Dust and oily mist must be wiped from a 20 mm profiled rail, with four ball tracks, before they reach a bearing block's balls, and the wiper may add only a newton or so of drag. It sits on a 1 mm steel plate, 42.5 mm wide, whose opening clears the rail by 0.6 mm. A sheet-metal scraper covers it: its sunk seats round two M2 screws at (±19, 13.9) and an M6 plug at (0, 24.5), measured from the rail's middle and foot, must bear on the steel, its main face lies 1.3 mm off the plate, and its rim round the rail 2.6 mm. Two 1.9 mm pegs pass at (±14.8, 18.1). Long rubber strips under the block, 0.9 mm thick from height 5.7 mm, end at the plate's back and need carrying on to the wiping edge; 200,000 a year.

Oil points to NBR, vulcanised onto the plate so that no joint can leak or slip.

The lip follows the rail's outline, tracks included. It leans outward from the plate's opening to a wiping edge 2.4 mm off the plate, just inside the scraper's rim, where it is 0.25 mm smaller than the rail all round. It is about 0.8 mm thick; NBR moulds thinner, but a thinner lip would press more weakly on the rail. A groove 1 mm wide behind it goes down to 0.8 mm from the plate, so 1.6 mm of lip is free to bend and the drag stays low.

The rest is a 1.3 mm facing that fills the space under the scraper. It is cut away round the three seats, so the screws clamp metal on metal and do not crush the rubber.

Two fins run through the plate's opening and continue the long strips' section, which closes the bottom corners.

CAD program (CadQuery, mm):

```python
"""End seal. Vulcanised onto the seal plate at z = 0; the lip leans outward into the scraper's rim."""

import math
import cadquery as cq

RAIL_X, RAIL_TOP_Z, RAIL_CHAMFER = 10, 17.5, 2.8
WAIST_X, WAIST_LOW_Z = 6.7, 7.3
HEAD_Z = 13.9  # middle of the rail's head, midway between the ball rows
BALL_D = 3.5
ROW_X, ROW_RISE = 9.5, 3.2
BODY_LOW_Z = 4.6
END_X, END_TOP_Z, END_CORNER = 21.25, 29.3, 1
CAP_LOW_Z = 4.8
SCREW_X = 19
PIN_X = 14.8
PIN_Z = 18.1
PIN_HOLE = 2.2
PORT_Z = 24.5
PLATE_T, PLATE_GAP = 1, 0.6  # the steel behind the rubber
LIP_H, LIP_SQUEEZE = 2.4, 0.25  # plate to wiping edge; how far the rail bends each lip
LIP_ROOT, LIP_TIP = 1.2, 0.6  # from the rail to the lip's back
RELIEF_W, RELIEF_FLOOR = 1, 0.8  # a groove behind the lip leaves it free to bend
EMBOSS = 1.3
SCREW_SEAT_R, PORT_SEAT_R = 2.5, 4.4
LOW_HEAD_H = 0.6
STRIP_T = 0.5
STRIP_Z = BODY_LOW_Z + LOW_HEAD_H + STRIP_T
BEAD_X, BEAD_T, BEAD_TIP, BEAD_WEDGE = 10.5, 0.9, 0.3, 1.3  # the rubber on the strip


def pair(x, z):
    return [(-x, z), (x, z)]


def rows(x, rise=ROW_RISE):
    return pair(x, HEAD_Z + rise) + pair(x, HEAD_Z - rise)


def symmetric(half):
    """A closed outline from its right half, given from the bottom upward."""
    return half + [(-x, z) for x, z in reversed(half)]


PINS = pair(PIN_X, PIN_Z)


def rail_section(gap, grooved=False):
    """The rail's section, grown by gap."""
    neck = RAIL_X - WAIST_X
    land = RAIL_TOP_Z - RAIL_CHAMFER - HEAD_Z
    half = [(RAIL_X, -10), (RAIL_X, WAIST_LOW_Z - neck), (WAIST_X, WAIST_LOW_Z), (WAIST_X, HEAD_Z - land - neck),
            (RAIL_X, HEAD_Z - land), (RAIL_X, HEAD_Z + land), (RAIL_X - RAIL_CHAMFER, RAIL_TOP_Z)]
    outline = cq.Wire.makePolygon([cq.Vector(x, z, 0) for x, z in symmetric(half)], close=True)
    section = cq.Sketch().face(outline.offset2D(gap, "intersection")[0])
    if grooved:
        section = section.push(rows(ROW_X)).circle(BALL_D / 2 - gap, mode="s").reset()
    return section.clean()


def end_outline(low_z, height):
    """The outline shared by seal plate, end seal and scraper."""
    return (
        cq.Workplane("XY", origin=(0, (END_TOP_Z + low_z) / 2, 0))
        .rect(2 * END_X, END_TOP_Z - low_z)
        .extrude(height)
        .edges("|Z")
        .fillet(END_CORNER)
    )


def seats(grow, height):
    """The scraper's three sunk seats, each open to the nearest edge."""
    run = 20
    screw_d, port_d = 2 * (SCREW_SEAT_R + grow), 2 * (PORT_SEAT_R + grow)
    screws = (
        cq.Workplane("XY")
        .pushPoints(pair(SCREW_X + run / 2, HEAD_Z))
        .slot2D(run + screw_d, screw_d)
        .extrude(height)
    )
    port = (
        cq.Workplane("XY")
        .center(0, PORT_Z + run / 2)
        .slot2D(run + port_d, port_d, 90)
        .extrude(height)
    )
    return screws.union(port)


def rail_taper(*levels):
    """A loft through the rail's section at each (height, gap)."""
    sections = [rail_section(gap, grooved=True).moved(cq.Location(cq.Vector(0, 0, height)))
                for height, gap in levels]
    return cq.Workplane("XY").placeSketch(*sections).loft(ruled=True)


def lip_opening():
    """It narrows from the seal plate to the wiping edge, which is a little smaller than the rail."""
    return rail_taper((0, PLATE_GAP), (LIP_H, -LIP_SQUEEZE))


def facing(height):
    pins = cq.Workplane("XY").pushPoints(PINS).circle(PIN_HOLE / 2).extrude(height)
    return end_outline(CAP_LOW_Z, height).cut(seats(EMBOSS, height)).cut(pins)


def bottom_lip():
    """The slope of the rail's foot bends its tip upward."""
    top, edge = STRIP_Z + BEAD_T, STRIP_Z + BEAD_TIP
    tip_x = WAIST_X + WAIST_LOW_Z - STRIP_Z - LIP_SQUEEZE * math.sqrt(2)
    plate_back = cq.Workplane("XY", origin=(0, 0, -PLATE_T))
    opening = plate_back.placeSketch(rail_section(PLATE_GAP)).extrude(PLATE_T + LIP_H)
    return (
        plate_back
        .polyline([(tip_x, STRIP_Z), (BEAD_X, STRIP_Z), (BEAD_X, edge), (BEAD_X - BEAD_T + BEAD_TIP, top),
                   (tip_x + BEAD_WEDGE, top), (tip_x, edge)])
        .close()
        .extrude(PLATE_T + LIP_H)
        .intersect(opening)
    )


lip = rail_taper((RELIEF_FLOOR, LIP_ROOT), (LIP_H, LIP_TIP)).intersect(end_outline(CAP_LOW_Z, LIP_H))
relief = cq.Workplane("XY").placeSketch(rail_section(LIP_ROOT + RELIEF_W)).extrude(EMBOSS)
fin = bottom_lip()

seal = (
    facing(RELIEF_FLOOR)
    .union(lip)
    .union(facing(EMBOSS).cut(relief))
    .cut(lip_opening())
    .union(fin)  # two fins carry the bottom lips on to the wiping edge
    .union(fin.mirror("YZ"))
)

result = seal
```
